The lower side walls of a wheeled book bin are hollow, with an arched opening that feet and eyes come close to. Something must close the gap between the two skins.

- The skins are 5052 aluminium sheet, 25 mm apart.
- Datum: middle of their lower edge. The opening is 410 mm long and 106 high, with R35 upper corners, and is open at the bottom.
- The hollow's underside, from the opening outward to the bin's legs, must be closed too. The legs' near faces are at ±265 mm. The legs are painted steel tubes, 25 mm wide, and stand between the skins.
- The skins are thin, and this piece should make one stiff wall of them.
- No sharp edge towards the opening. It meets light kicks and wet floor cleaning.
- 200 a year.

One strip can follow the whole edge: in from one leg along the bottom, up, over the arch, down and out to the other leg. That leaves no joints in the opening. It is 26 mm wide, so it sets the distance between the skins.

I take 1.5 mm 5052 aluminium, the skins' own alloy, because it bends well and can be TIG welded to them in short stitches. Strip and skins then act as one channel, far stiffer than two loose sheets. The powder coat goes on after welding.

The strip is laser-cut flat. The two upper corners are rolled to R35, so its face lies flush with the edge of the opening. The two lower corners are bent to an inside radius of 1.5 mm, equal to the thickness. Outside that makes R3. Square lower corners on the skins would leave four points 1.2 mm proud of the strip and sharp towards the opening, so I ask the skins' designer to round these four corners to R3. Each foot runs 59 mm outward and stops 1 mm short of the leg, so the finished wall can be pushed up from below with the strip between the legs. Across its thickness the wall needs play too, since the legs are 25 mm wide. Some 0.08 mm of paint on each of four faces takes 0.3 mm, and the tube may be 0.5 mm oversize, so a 25 mm strip could be 0.8 mm too tight. At 26 mm there is still 0.2 mm of play in that case. The skins are then 26 mm apart, not the brief's 25, so I also ask their designer to set the outer one 1 mm further out.

The part in build123d (millimetres):

```python
"""Arch strip. Origin at the middle of the lower edge, on one skin's inner face; Y is up, and Z runs to the other skin."""

from build123d import *

BIN_L = 670
BIN_FOOT = 124
POST = 30
POST_Y = BIN_L / 2 - POST
SKIN_T = 1.5
LEG = (25, 40)
LEG_PLAY = 1  # for paint and an oversize tube, so that the wall slides over the legs
ARCH_L, ARCH_TOP, ARCH_R = 410, 230, 35


def bent(plane, path, t, radii):
    """Section of a bent sheet: one face follows the path, the metal lies to its left. Radii are the inside ones."""
    near = [Vector(p) for p in path]
    lefts = [Vector(0, 0, 1).cross(b - a).normalized() for a, b in zip(near, near[1:])]
    pairs = list(zip([lefts[0], *lefts], [*lefts, lefts[-1]]))
    far = [p + (a + b) * (t / (1 + a.dot(b))) for p, (a, b) in zip(near, pairs)]
    with BuildSketch(plane) as sketch:
        Polygon(*near, *far[::-1], align=None)
        for k, r in enumerate(radii, 1):
            inside, outside = (far, near) if pairs[k][0].cross(pairs[k][1]).Z > 0 else (near, far)
            fillet(sketch.vertices().sort_by_distance(inside[k])[0], r)
            fillet(sketch.vertices().sort_by_distance(outside[k])[0], r + t)
    return sketch.sketch


end, half, up = POST_Y - LEG[1] - 1, ARCH_L / 2, ARCH_TOP - BIN_FOOT
with BuildPart() as strip:
    extrude(bent(Plane.XY, [(-end, 0), (-half, 0), (-half, up), (half, up), (half, 0), (end, 0)], SKIN_T, (SKIN_T, ARCH_R, ARCH_R, SKIN_T)), LEG[0] + LEG_PLAY)

result = strip.part
```
